- Purpose: ends the ram's travel inside an air cylinder if a welding gun closes with no electrodes fitted.
- Datum: a shoulder in the aluminium front head, facing the piston. Ahead of it the head has a 25 mm bore, chamfered 0.4 mm at its mouth and free for 44 mm; behind it a 40 mm bore for 48 mm, then open space.
- The piston's flat metal cap must be stopped 137 mm behind the datum. Screw heads on it begin 17.2 mm from the axis.
- A 20 mm copper rod slides along the axis. It is at welding potential and must never get a path to the head.
- Load: 5,650 N, now and then. Air to 7.5 bar.
- The piece must stay put by itself when the ram draws back.
- 60 a year.

The rod passes through and the metal cap touches the end, so a metal tube would join the rod to the head. Acetal insulates, slides if the rod ever touches it, and is sold as tube.

The outside is 30 mm, inside the ring of screw heads. The 22 mm bore leaves 1 mm round the rod. From the shoulder the tube reaches back 137 mm to the stopping point.

The weakest place is the shoulder: between the chamfered 25 mm bore and the 30 mm outside lie 184 mm², so 5,650 N is 31 MPa. Acetal bears that for an occasional mishap, though not as a daily stop. The tube's own 327 mm² sees 17 MPa.

A spigot 15 mm long and 25.08 mm across presses into the 25 mm bore and holds the tube without screws. Stock tube at size needs turning only at its ends.

CAD program (OpenSCAD, mm):

```openscad
// Stop tube. The piston's cap meets it at the end of the overtravel, if the gun closes without caps or C-arm: 31 MPa on its shoulder. It is plastic, for the rod must stay insulated.

$fn = 96;

LEAD = 0.4;
STROKE = 52;
OVERTRAVEL = 12;  // 3 for the C-arm's spring and 4.5 for the dressing of each cap
BARREL = 92;
PLUG = 27;
PISTON = 14;
STOP_TUBE = [11, 15, 15];  // the tube's radii and spigot
NOSE_BORE_R = 12.5;
NOSE_SHOULDER = 158;  // it stands on this shoulder in the front head
PISTON_CAP = [27, 8];
PISTON_BACK = PLUG - BARREL;
PISTON_FRONT = PISTON_BACK + PISTON + PISTON_CAP[1];

bore = STOP_TUBE[0];
r = STOP_TUBE[1];
spigot = STOP_TUBE[2];
seat = NOSE_BORE_R + 0.04;
foot = PISTON_FRONT + STROKE + OVERTRAVEL - NOSE_SHOULDER;

rotate_extrude()
    polygon([
        [bore, foot],
        [r - LEAD, foot], [r, foot + LEAD],
        [r, 0],
        [seat, 0],
        [seat, spigot - LEAD], [seat - LEAD, spigot],
        [bore, spigot]
    ]);
```
